At the front left corner of a robotic mower's outer shell, a raised hold is needed for the hand that steadies or lifts that corner, with up to 61 N, a quarter of the machine's weight. Take the datum on the shell at the axis of a rubber mount, with x outward, y rearward and z up: an M6 screw comes down through the part there into the mount, and a 4.2 mm thread-forming screw comes up through the shell at (−30, −94, −11.5). At each screw the shell has a flat seat sunk about 1 mm into its top, 18 mm across at the datum and 11 mm at the second screw. The shell's top passes 1.25 mm above the datum and rises 1 in 8 to the rear, an opening begins 18 mm inboard of the datum and curves inward toward the nose, and the shell's outer edge lies 44 mm outboard; sun, rain and 1,000 a year complete the picture.

ASA keeps its colour and toughness in sunlight, and injection moulding gives the curved form in one shot.

The grip is a hollow cap with 2.5 mm walls, about 180 mm long, that follows the opening on one side and the shell's edge on the other. Its foot is cut to the shell's slope, so it sits down all round. The upper edges are rounded by 3 mm for the hand.

A column stands under the M6 screw down to the shell, so tightening it squeezes the column and not the thin roof. The screw's head and washer lie in a 13 mm well, about 6 mm deep, where they cannot catch a hand.

The second screw enters a blind boss from below. It stops the grip turning about the first and leaves no hole in the top. Both columns run along the draw, so the mould needs no slides for them.

The part in build123d (millimetres):

```python
"""Left grip. The brief's datum lies at (171, -405, 246) here; the axes point the same ways."""

import functools
import math
from build123d import *

WALL = 3  # thickness of the shell under the column, and of the floor of the screw's well
DRAFT = 1.5
PILOT = 3.3  # cored holes for 4.2 thread-forming screws
DECK_Z, DECK_Y, DECK_RISE = 227, -567, 0.125
FRONT_MOUNT = (171, -405)
FRONT_MOUNT_Z = 208
MOUNT_H = 35
GRIP_OUTER = [(100, -536), (138, -527), (170, -505), (193, -470), (204, -418), (206, -356)]
GRIP_INNER = [(100, -493), (116, -489), (133, -479), (147, -462), (154, -420), (154, -356)]
GRIP_RINGS = [(-0.2, 0, 0), (0.4, 1.5, 0.7), (0.78, 6, 2), (1, 15, 5)]
GRIP_TOP, GRIP_TOP_Y, GRIP_RISE, GRIP_WALL = 258, -500, 0.19, 2.5
GRIP_WELL_Z, GRIP_WELL_D, GRIP_BLEND = 270, 13, 3
GRIP_POST, GRIP_POST_Z = (141, -499), 234.5  # second screw, from below


def lean(height, angle=DRAFT):
    return height * math.tan(math.radians(angle))


def outline(corners, plane=Plane.XY, inset=0):
    """A closed wire through anticlockwise or clockwise corners (u, v, radius), moved inward by inset."""
    points = [Vector(c[0], c[1]) for c in corners]
    turn = math.copysign(1, sum(a.cross(b).Z for a, b in zip(points, points[1:] + points[:1])))
    marks = []
    for k, corner in enumerate(corners):
        a, b = (points[k] - points[k - 1]).normalized(), (points[(k + 1) % len(points)] - points[k]).normalized()
        bend = math.atan2(a.cross(b).Z, a.dot(b))
        halfway = Vector(-(a + b).Y, (a + b).X).normalized()
        tip = points[k] + halfway * (turn * inset / math.cos(bend / 2))
        radius = max(corner[2] - inset * turn * math.copysign(1, bend), 0.6) if len(corner) > 2 and corner[2] else 0
        run = radius * abs(math.tan(bend / 2))
        marks.append((tip - a * run, tip + halfway * math.copysign(radius / math.cos(bend / 2) - radius, bend), tip + b * run))
    edges = []
    for (start, middle, end), (onward, *_) in zip(marks, marks[1:] + marks[:1]):
        if (end - start).length > 1e-6:
            edges.append(Edge.make_three_point_arc(start, middle, end))
        if (onward - end).length > 1e-6:
            edges.append(Edge.make_line(end, onward))
    return plane * Wire(edges)


def turned(profile, at=(0, 0), plane=Plane.XY):
    """A solid of revolution from (radius, height) corners, with an edge radius where a third number is given."""
    return plane * Pos(*at) * Solid.revolve(Face(outline(profile, Plane.XZ)), 360, Axis.Z)


def post(d, start, end, at=(0, 0), plane=Plane.XY, angle=1):
    """A boss or a cored hole: d across at start, narrowing toward end."""
    return turned([(0, start), (d / 2, start), (d / 2 - lean(abs(end - start), angle), end), (0, end)], at, plane)


def pilot(mouth, floor, at, d=PILOT):
    """The cored hole of a thread-forming screw."""
    return post(d + 0.1, mouth, floor, at, angle=0.5)


def facet(a, b, c, inset=0):
    """The plane through three points that run anticlockwise seen from outside, moved inward."""
    return Plane(a, z_dir=(Vector(b) - Vector(a)).cross(Vector(c) - Vector(a))).offset(-inset)


def slope(front, rear, inset=0):
    """The plane across the mower through two (y, z)."""
    return facet((0, *front), (1, *front), (0, *rear), inset)


def deck_at(y):
    return DECK_Z + DECK_RISE * (y - DECK_Y)


@functools.cache
def grip_body(inset=0):
    def ring(share, outer_in, inner_in):
        def at(p):
            low, high = deck_at(p.Y), GRIP_TOP - inset + GRIP_RISE * (p.Y - GRIP_TOP_Y)
            return Vector(p.X, p.Y, low + share * (high - low))

        pairs = [(Vector(a), Vector(b)) for a, b in zip(GRIP_OUTER, GRIP_INNER)]
        ends = [Vector(inner_in + inset, 0), *[Vector()] * (len(pairs) - 2), Vector(0, -inner_in - inset)]
        outer = [at(a + (b - a).normalized() * (outer_in + inset * (1 - 0.5 * max(share, 0) ** 3)) + end) for (a, b), end in zip(pairs, ends)]
        inner = [at(b + (a - b).normalized() * (inner_in + inset) + end) for (a, b), end in zip(pairs, ends)][::-1]
        steps = list(range(len(pairs)))
        return Wire([Edge.make_spline(outer, parameters=steps), Edge.make_line(outer[-1], inner[0]), Edge.make_spline(inner, parameters=steps), Edge.make_line(inner[-1], outer[0])])

    return Solid.make_loft([ring(*row) for row in GRIP_RINGS])


DECK_PLANE = slope((DECK_Y, DECK_Z), (0, deck_at(0)))

seat = FRONT_MOUNT_Z + MOUNT_H + WALL
with BuildPart() as grip:
    add(grip_body())
    fillet([edge for edge in grip.edges() if (edge @ 0.5).Z > deck_at((edge @ 0.5).Y)], GRIP_BLEND)
    add(grip_body(GRIP_WALL), mode=Mode.SUBTRACT)
    split(bisect_by=DECK_PLANE, keep=Keep.TOP)
    add(turned([(0, seat), (6, seat), (6.3, GRIP_WELL_Z - WALL), (8.8, GRIP_WELL_Z - WALL), (9.1, 285), (0, 285)], FRONT_MOUNT) & grip_body(GRIP_WALL / 2))
    add(post(9.5, 270, GRIP_POST_Z, GRIP_POST) & grip_body(GRIP_WALL / 2))
    add(turned([(0, seat), (3.6, seat), (3.3, GRIP_WELL_Z), (GRIP_WELL_D / 2, GRIP_WELL_Z), (GRIP_WELL_D / 2 + 0.6, 285), (0, 285)], FRONT_MOUNT), mode=Mode.SUBTRACT)
    add(pilot(GRIP_POST_Z, GRIP_POST_Z + 18, GRIP_POST), mode=Mode.SUBTRACT)

result = grip.part
```
